Two long M5 screws hold the front of a drone's wing to its body. They pull on a plastic fairing, and this part goes under each head.

- Seat: the flat floor of a round pocket, 28.6 in diameter. The floor is nylon, 2.5 thick, and stands on a hollow nylon post 14 across. The drone's back slopes down outboard, so on that side the floor ends some 10 from the axis and the pocket has no wall.
- Screw: M5 socket head, 8.5 across and 5 high, on the pocket's axis. It is tightened to 0.8 N m, which gives about 800 N.
- The head must not stand above the part, and a hex key must reach it.
- The upper rim and the whole outboard side lie in the airstream on the drone's back, in sun and rain.
- The wing comes off for repairs, so the part is handled often.
- 120 a year.

Bare on nylon, the screw head would press 800 N on a ring of 33 mm², or 24 MPa, and the plastic would creep. A stiff metal disc brings the whole 14 mm post into play: 130 mm² and 6 MPa.

The part is round throughout, so it is turned from 6061-T6 bar and faced on its seat. Anodising protects it outdoors.

It is 28 across, which leaves 0.3 to the pocket's wall. The floor under the head is 4 thick. Above it a 10 mm bore, 5 deep, takes the head level with the top and still lets it drop in freely. That makes the cap 9 high.

The screw passes through a 5.5 hole. A 1.5 chamfer takes the sharp edge off the rim that stands in the air.

The part in OpenSCAD (millimetres):

```openscad
// Wing bolt cap.

$fn = 96;

clearance_m5 = 5.5;
cap_d = 28;
cap_high = 9;
cap_bore = 10;
cap_floor = 4;
cap_chamfer = 1.5;

module cap_profile() {
    polygon([
        [clearance_m5 / 2, 0],
        [cap_d / 2, 0],
        [cap_d / 2, cap_high - cap_chamfer],
        [cap_d / 2 - cap_chamfer, cap_high],
        [cap_bore / 2, cap_high],
        [cap_bore / 2, cap_floor],
        [clearance_m5 / 2, cap_floor]
    ]);
}

rotate_extrude() cap_profile();
```
